This dial carries a tooling plate on its 320 mm top face, by six M10 threads and two 8 H7 holes on a 264 circle, and bears 12 kN down, 10 kN sideways and 2,000 Nm of tilt at 35 rpm. Down from that face, it rests on a 250 x 274 thrust bearing at 35 mm, takes the outer ring of a 90 x 120 needle bearing from 27 to 53 mm, and turns under a 90 x 120 thrust bearing at 17 mm; a 120 x 140 seal sits in it from 0.5 to 8 mm, and a 285 mm rim seal runs on it at 24 mm, inside a housing that ends at 13 mm. Twelve 20 mm studs with 25 x 8 mm heads pass through on a 210 circle, 15° from the threads, each taking 10 kN sideways 63 mm down; 200 a year.

Three bearings and two seals have to run true to one axis, so the dial is turned from C45 and its seats are ground. The stud holes are fine-bored last, from the ground bearing bore, because their spread goes straight into the dial's angle.

Tilt is a couple between the two thrust bearings: 2,000 Nm / (131 + 52.5 mm) = 10.9 kN. An inner lip at least 8 mm thick takes the upper one. Under the lip a recess 2 mm deep and 110 across keeps it off the needle bearing's standing inner ring, while the outer ring still has a shoulder.

Each stud has about 44 mm of press length to resist its 10 kN side load. Its head sinks flush, so the tooling plate lies flat. The M10 holes end 22 mm down, 13 mm above the large bearing's face. A 30° cone, 9 mm long, leads the dial into the rim seal without cutting its lip.

The model, in CadQuery:

```python
"""Dial. z runs up from the housing's foot, so the top face, from which the brief measures down, lies at z = 180."""

import math
import cadquery as cq


def lead_in(length):
    return length * math.tan(math.radians(30))


HOLE_BREAK = 0.25
PITCH = 1.5
FOLLOWERS, FOLLOWER_CIRCLE = 12, 210
DOWEL = 8
MAIN_THRUST, TOP_THRUST, RADIAL = (250, 274, 5), (90, 120, 6), (90, 120, 26)
NEEDLES = (20, 26, 17)
RIM_SEAL = (285, 310, 15)
CENTRE_SEAL = (120, 140, 7.5)
MAIN_THRUST_Z = 140
TOP_THRUST_Z = 163
CENTRE_SEAL_Z = 172
SEAT_LEAD = 1
DIAL_D, DIAL_TOP, DIAL_RIM, DIAL_UNDER, DIAL_CHAMFER = 320, 180, 169, 127, 2.5
DIAL_EDGE = 0.8
RADIAL_TOP = DIAL_UNDER + RADIAL[2]
DIAL_CIRCLE, DIAL_TAP, DIAL_TAP_DEPTH, DOWEL_DEPTH = 264, 10, 15, 14
STUD_HOLE = NEEDLES[0]
HEAD_SEAT = 25
HEAD_H = 8


def revolved(*points):
    return cq.Workplane("XZ").polyline(points).close().revolve(360, (0, 0, 0), (0, 1, 0))


def blind_hole(d, depth, r, end):
    """Tapped or reamed hole, with the drill's run-out and point under it."""
    return revolved(
        (0, 0), (d / 2 + HOLE_BREAK, 0), (d / 2, -HOLE_BREAK), (d / 2, -depth),
        (r, -depth), (r, -end), (0, -end - 0.6 * r),
    )


def on_circle(hole, d, start, count):
    return (
        cq.Workplane("XY", origin=(0, 0, DIAL_TOP))
        .polarArray(d / 2, start, 360, count)
        .eachpoint(lambda loc: hole.val().moved(loc))
    )


# Radii of the steps outside, from the underside up
main_r = (MAIN_THRUST[0] - 0.1) / 2
main_top = MAIN_THRUST_Z + MAIN_THRUST[2]
rim_r = RIM_SEAL[0] / 2
dial_r = DIAL_D / 2

# Radii of the steps inside, from the underside up
radial_r = (RADIAL[1] - 0.04) / 2
relief_r = 110 / 2
relief_top = RADIAL_TOP + 2
bore_r = (RADIAL[0] + 0.5) / 2
thrust_r = (TOP_THRUST[1] + 0.2) / 2
seal_r = CENTRE_SEAL[1] / 2

body = revolved(
    # outside, upwards
    (main_r - lead_in(3), DIAL_UNDER),
    (main_r, DIAL_UNDER + 3),
    (main_r, main_top),
    (rim_r - lead_in(9), main_top),
    (rim_r, main_top + 9),
    (rim_r, DIAL_RIM),
    (dial_r - DIAL_EDGE, DIAL_RIM),
    (dial_r, DIAL_RIM + DIAL_EDGE),
    (dial_r, DIAL_TOP - DIAL_CHAMFER),
    (dial_r - DIAL_CHAMFER, DIAL_TOP),
    # inside, downwards
    (seal_r + lead_in(SEAT_LEAD), DIAL_TOP),
    (seal_r, DIAL_TOP - SEAT_LEAD),
    (seal_r, CENTRE_SEAL_Z),
    (thrust_r + DIAL_EDGE, CENTRE_SEAL_Z),
    (thrust_r, CENTRE_SEAL_Z - DIAL_EDGE),
    (thrust_r, TOP_THRUST_Z),
    (bore_r + DIAL_EDGE, TOP_THRUST_Z),
    (bore_r, TOP_THRUST_Z - DIAL_EDGE),
    (bore_r, relief_top + DIAL_EDGE),
    (bore_r + DIAL_EDGE, relief_top),
    (relief_r, relief_top),
    (relief_r, RADIAL_TOP + DIAL_EDGE),
    (relief_r + DIAL_EDGE, RADIAL_TOP),
    (radial_r, RADIAL_TOP),
    (radial_r, DIAL_UNDER + DIAL_EDGE),
    (radial_r + DIAL_EDGE, DIAL_UNDER),
)

# Stud hole with its lead-in, under the seat of the head
follower_hole = revolved(
    (0, 0),
    (HEAD_SEAT / 2 + HOLE_BREAK, 0),
    (HEAD_SEAT / 2, -HOLE_BREAK),
    (HEAD_SEAT / 2, -HEAD_H),
    (STUD_HOLE / 2 + lead_in(SEAT_LEAD), -HEAD_H),
    (STUD_HOLE / 2, -HEAD_H - SEAT_LEAD),
    (STUD_HOLE / 2, DIAL_UNDER - DIAL_TOP),
    (0, DIAL_UNDER - DIAL_TOP),
)
tapped_hole = blind_hole(DIAL_TAP, DIAL_TAP_DEPTH, (DIAL_TAP - PITCH) / 2, DIAL_TAP_DEPTH + 3 * PITCH)
dowel_hole = blind_hole(DOWEL, DOWEL_DEPTH, DOWEL / 2 - 0.1, DOWEL_DEPTH + 1.5)

dial = (
    body
    .cut(on_circle(follower_hole, FOLLOWER_CIRCLE, 180 / FOLLOWERS, FOLLOWERS))
    .cut(on_circle(tapped_hole, DIAL_CIRCLE, 0, 6))
    .cut(on_circle(dowel_hole, DIAL_CIRCLE, 90, 2))
)

result = dial
```
